- Folding arm that carries one motor of a quadcopter. The same arm should serve left and right. 20,000 a year.
- Datum: lock-screw axis, x outward along the arm.
- Lock screw: M3 at x 0.
- Pivot: fixed bush Ø5.97, running length 4.7 mm, at x 16.5. The plates above and below must clamp the arm, not the bush, with 500 N.
- The plates cover the arm out to x 24.
- Stop: a fixed Ø3 dowel, centred at (7.8, 9.2) with the arm open, must also stop it after 87° of swing toward the dowel's side.
- Motor axis at x 107.5: four M3 screws on a 19 mm circle at 45° to the arm. A Ø5.7 screw head turns below the motor's foot, on its axis. The motor's bell is Ø34.2.
- Load: 28 N thrust, 0.3 N m torque, and knocks on landing.
- −20 to 45 °C.

Stiffness under the motor decides the section. In 7075-T6, 5 mm thick and 15.4 mm wide at the root (14 mm on average), the motor rises by 28 × 83.5³ / (3 × 72,000 × 146) = 0.5 mm at full thrust. Even if the plates gave no help at the pivot bore, where 9.4 mm of width remains, the stress would be 65 MPa against about 500.

The 5 mm thickness also stands 0.3 mm proud of the bush, so the clamp force reaches the arm.

The straight edge is 7.7 mm from the axis and touches the dowel at x 7.8 when open and x 25.2 when folded. The taper to 12.6 mm therefore starts only at x 30.5. Bore, lock hole and edge are milled in one setting, because they fix the open angle. The outline is symmetrical, so one piece serves both sides.

The tip reaches 30.5 mm past the motor axis, 13 mm beyond the bell, and takes end-on knocks before the bell does. An 8 mm hole clears the turning screw head.

CAD program (build123d, mm):

```python
"""Front arm."""

import math
from collections import namedtuple
from build123d import *

ON_BASE = (Align.CENTER, Align.CENTER, Align.MIN)
M3_CLEAR = 3.2
ARM_T = 5
Arm = namedtuple("Arm", "root angle length pivot fold cover plug")
FRONT = Arm(root=(15.25, -77), angle=-12.5, length=107.5, pivot=16.5, fold=87, cover=(39, 37), plug=(17.5, -4, 11, 11))
ARM_ROOT_W, ARM_NECK_W, ARM_TAPER_FROM = 15.4, 12.6, 14  # the taper begins this far beyond the pivot
HEEL_L, HEEL_R = 7.5, 7
PAD = [(-20, ARM_NECK_W / 2, 10), (-9, 12.3, 5), (0, 10.6, 8), (9, 12.3, 5), (16, 7.8, 10), (30.5, 4, 3.5)]  # about the motor's axis
BUSH_D = 6
MOTOR_PCD, SHAFT_CLEAR = 19, 8  # standard 19 mm motor foot, 4 x M3


def turned(x, y, angle):
    a = math.radians(angle)
    return x * math.cos(a) - y * math.sin(a), x * math.sin(a) + y * math.cos(a)


MOTOR_HOLES = [turned(MOTOR_PCD / 2, 0, 45 + 90 * k) for k in range(4)]


def outline(corners):
    """A sketch through (x, y, radius) corners."""
    with BuildSketch() as sketch:
        Polygon(*[corner[:2] for corner in corners], align=None)
        for x, y, radius in corners:
            fillet(sketch.vertices().sort_by_distance((x, y))[0], radius)
    return sketch.sketch


def arm_edge(arm):
    half = [(-HEEL_L, ARM_ROOT_W / 2, HEEL_R), (arm.pivot + ARM_TAPER_FROM, ARM_ROOT_W / 2, 10), *[(arm.length + x, y, r) for x, y, r in PAD]]
    return outline([(x, -y, r) for x, y, r in half] + half[::-1])


def arm_holes(arm):
    return {BUSH_D: [(arm.pivot, 0)], M3_CLEAR: [(0, 0)] + [(arm.length + x, y) for x, y in MOTOR_HOLES], SHAFT_CLEAR: [(arm.length, 0)]}


edge = arm_edge(FRONT)
thickness = ARM_T
holes = arm_holes(FRONT)
openings = ()

with BuildPart() as part:
    extrude(edge, thickness, dir=(0, 0, 1))
    for opening in openings:
        extrude(opening, thickness, dir=(0, 0, 1), mode=Mode.SUBTRACT)
    for diameter, places in holes.items():
        with Locations(*places):
            Cylinder(diameter / 2, thickness, align=ON_BASE, mode=Mode.SUBTRACT)

result = part.part
```
